Design the column that raises a furnace's stage by 400 mm; 50 are needed a year. Measured from its foot, it stands on a 15 mm carriage plate at 0 and carries a 10 mm platform at 477 mm. Each plate is held by four M8 × 30 screws on an 82 mm square. A fixed plastic guide with a 101 mm square opening, corners of 8.5 mm radius, slides along the column between 21 and 433 mm. Inside, the column must clear a central tube of 35 mm diameter on a foot of 76 × 46 mm, and two 8 mm hoses whose centres lie 39 mm from the axis toward one side and 18 mm either way along it. The drive can push with 3.5 kN. Dry room air, some fibre dust.

The guide wants a smooth square of constant size, and the hoses want an open middle. A hollow section of 100 mm with 3 mm walls and 8 mm corners gives both: 0.5 mm of play on each side, and 94 mm clear between the flats.

The screws set the rest. A port in each corner, on the 82 mm square, has a 6.8 mm bore that is tapped M8 for 23 mm at both ends. The platform's screws enter 20 mm. No end plates or welds are needed, so nothing distorts the sliding faces.

The section has about 1660 mm², so 3.5 kN gives only 2.1 MPa. Its shape comes from the room and the screws, not from stress.

I have it extruded in 6063-T6, which suits thin hollow sections. A year's need is 24 m, so one press run lasts for years. Each piece is sawn to 477 mm, tapped and anodised against wear.

The part in build123d (millimetres):

```python
"""Ram."""

from build123d import *

CABINET_TOP = 680
CORE_D = 6.8
POST_L = 510
RAM, RAM_WALL, RAM_R, RAM_HOLES = 100, 3, 8, 82
CARRIAGE_Z = 620
CARRIAGE_T = 15
CASING_Z = CABINET_TOP + POST_L
STAGE_T = 18
STAGE_Z = CASING_Z - STAGE_T
SPRING_L = 50
PLATFORM_T = 10
PLATFORM_Z = STAGE_Z - SPRING_L - PLATFORM_T
X = Vector(1, 0, 0)
Z = Vector(0, 0, 1)


def seat(at, out, across=None):
    """A place with its z along out and its x along across."""
    return Plane(origin=at, z_dir=out, x_dir=across or (X if abs(out.Z) > 0.99 else Z.cross(out))).location


def on(out, level, points, across=None):
    """Seats on the plane at that level that looks along out; points give the other two coordinates."""
    k = [abs(v) for v in out].index(1)
    return [seat((*p[:k], level, *p[k:]), out, across) for p in points]


def both(half, middle=0):
    return (middle - half, middle + half)


def grid(us, vs):
    return [(u, v) for u in us for v in vs]


def square(side, u=0, v=0):
    return grid(both(side / 2, u), both(side / 2, v))


def within(places, spots):
    return [p * s for p in places for s in spots]


def sunk(places, depth):
    return within(places, [Pos(0, 0, -depth)])


CARRIAGE_TOP = CARRIAGE_Z + CARRIAGE_T
CUT = Mode.SUBTRACT
UP = (Align.CENTER, Align.CENTER, Align.MIN)
HERE = [Location()]


def disc(d, z0, z1, places=HERE, mode=Mode.ADD):
    with Locations(*sunk(places, -z0)):
        Cylinder(d / 2, z1 - z0, align=UP, mode=mode)


def drill(places, d, depth):
    disc(d, -depth, 0, places, CUT)


def ram_section():
    """A square tube with a screw port in each corner."""
    with BuildSketch() as s:
        RectangleRounded(RAM, RAM, RAM_R)
        Rectangle(RAM - 2 * RAM_WALL, RAM - 2 * RAM_WALL - 2 * RAM_R, mode=CUT)
        Rectangle(RAM - 2 * RAM_WALL - 2 * RAM_R, RAM - 2 * RAM_WALL, mode=CUT)
        with Locations(*square(RAM_HOLES)):
            RectangleRounded(15, 15, 5)
            Circle(CORE_D / 2, mode=CUT)
    return s.sketch


length = PLATFORM_Z - CARRIAGE_TOP
with BuildPart() as p:
    extrude(ram_section(), length)
    drill(on(Z, length, square(RAM_HOLES)) + on(-Z, 0, square(RAM_HOLES)), 8, 23)

result = p.part
```
